At each end of a stator tooth a coil turns round over the steel, and this part carries it there. The tooth is 9 mm wide and runs from 31 to 51.5 mm from the motor's axis; a 3 mm hole in the stack's end face lies on its centre line at 54.5 mm. The coil has three layers of 1.46 mm wire at 1.5 mm pitch. Its first layer is centred 5.5 mm either side of the centre line, from 33.5 to 50 mm out, and crosses the tooth with its wire centres 5.7 mm above the stack. Paper liners 0.25 mm thick stand 2.5 mm out of the slot along flank, tip and yoke. A flat ring will rest on the part 9.5 mm above the stack. Keep clear of the 58 mm rotor bore and a 118 mm housing bore. The winding runs at up to 131 °C, and 240,000 pieces are needed yearly.

PPS with 40% glass keeps its stiffness at winding temperature, and this volume calls for injection moulding. The saddle is as wide as the tooth, so the liners pass beside it. It is 4.95 mm high, just under the first layer, with 2.7 mm radii that lead the wire round. It is hollow from below, which avoids a thick lump of plastic.

Two 1.4 mm cheeks hold the layers in. They are 9.5 mm high, because the third layer's top reaches 5.7 + 3 + 0.73 = 9.43 mm, and they carry the ring above. The cheeks widen from 13 mm at the tip to 22 mm at the yoke, as the slot does.

Three small ribs beside the inner cheek keep the first turn off the tooth's tip. A foot with a tapered peg drops into the stack's hole and places the part. The peg is 2.9 mm thick at its root, so it is loose in the 3 mm hole and doesn't grip: the winder must hold the part against the stack until the coil traps it.

The part in FreeCAD (millimetres):

```python
"""Tooth insulator. Sits on a tooth's end, x along the tooth: a cored saddle between two cheeks, and a foot with a peg."""

import math

import FreeCAD as App
import Part
from FreeCAD import Vector

CORE_DRAFT = 3
TOOTH_W = 9
TOOTH_FROM, TOOTH_TO = 31, 51.5
PEG_R, PEG_HOLE = 54.5, 3
CAP_H, CAP_WALL = 9.5, 1.4
CHEEK_W = (13, 22)  # at the tooth's tip and at the yoke
CAP_RIB = 1.7  # keeps the first turn off the tooth's tip
WIRE_PITCH = 1.5
WIRE_FIRST = (33.5, 5.5)  # along and across the tooth
WIRE_OVER, WIRE_BEND = 2, 3.7  # straight beyond the stack, and the first layer's radius round the saddle


def tapered_block(x, y, length, width, height, taper):
    """A block on z = 0, centred on x and y, that narrows upwards by taper degrees a side."""
    wires = []
    for z in (0, height):
        inset = z * math.tan(math.radians(taper))
        dx, dy = length / 2 - inset, width / 2 - inset
        wires.append(Part.makePolygon([
            Vector(x - dx, y - dy, z),
            Vector(x + dx, y - dy, z),
            Vector(x + dx, y + dy, z),
            Vector(x - dx, y + dy, z),
            Vector(x - dx, y - dy, z),
        ]))
    return Part.makeLoft(wires, True, True)


saddle, crown = TOOTH_W / 2, WIRE_OVER + WIRE_BEND - WIRE_PITCH / 2
cap = Part.makeBox(TOOTH_TO - TOOTH_FROM + 1, TOOTH_W, crown, Vector(TOOTH_FROM - 0.5, -saddle, 0))
shoulders = [e for e in cap.Edges if e.CenterOfMass.z > crown - 0.01 and e.Length > TOOTH_W + 1]
cap = cap.makeFillet(WIRE_BEND - WIRE_FIRST[1] + saddle, shoulders)

cheeks = [
    tapered_block(TOOTH_FROM - CAP_WALL / 2, 0, CAP_WALL, CHEEK_W[0], CAP_H, 1),
    tapered_block(TOOTH_TO + CAP_WALL / 2, 0, CAP_WALL, CHEEK_W[1], CAP_H, 1),
]
ribs = [
    tapered_block(TOOTH_FROM + (CAP_RIB - 0.5) / 2, y, CAP_RIB + 0.5, 1.2, CAP_H - 2, 0.5)
    for y in (0.8 - saddle, 0, saddle - 0.8)
]
foot = Part.makeBox(PEG_R + 2.5 - TOOTH_TO - 1, 6, CAP_WALL, Vector(TOOTH_TO + 1, -3, 0))
peg = Part.makeCone(PEG_HOLE / 2 - 0.2, PEG_HOLE / 2 - 0.05, 2, Vector(PEG_R, 0, -2))
cap = cap.multiFuse(cheeks + ribs + [foot, peg]).removeSplitter()

core = tapered_block(
    (TOOTH_FROM + TOOTH_TO) / 2, 0,
    TOOTH_TO - TOOTH_FROM - 0.8, TOOTH_W - 2 * CAP_WALL, crown - CAP_WALL, CORE_DRAFT,
)
cap = cap.cut(core).removeSplitter()

result = cap
Part.show(result)
```
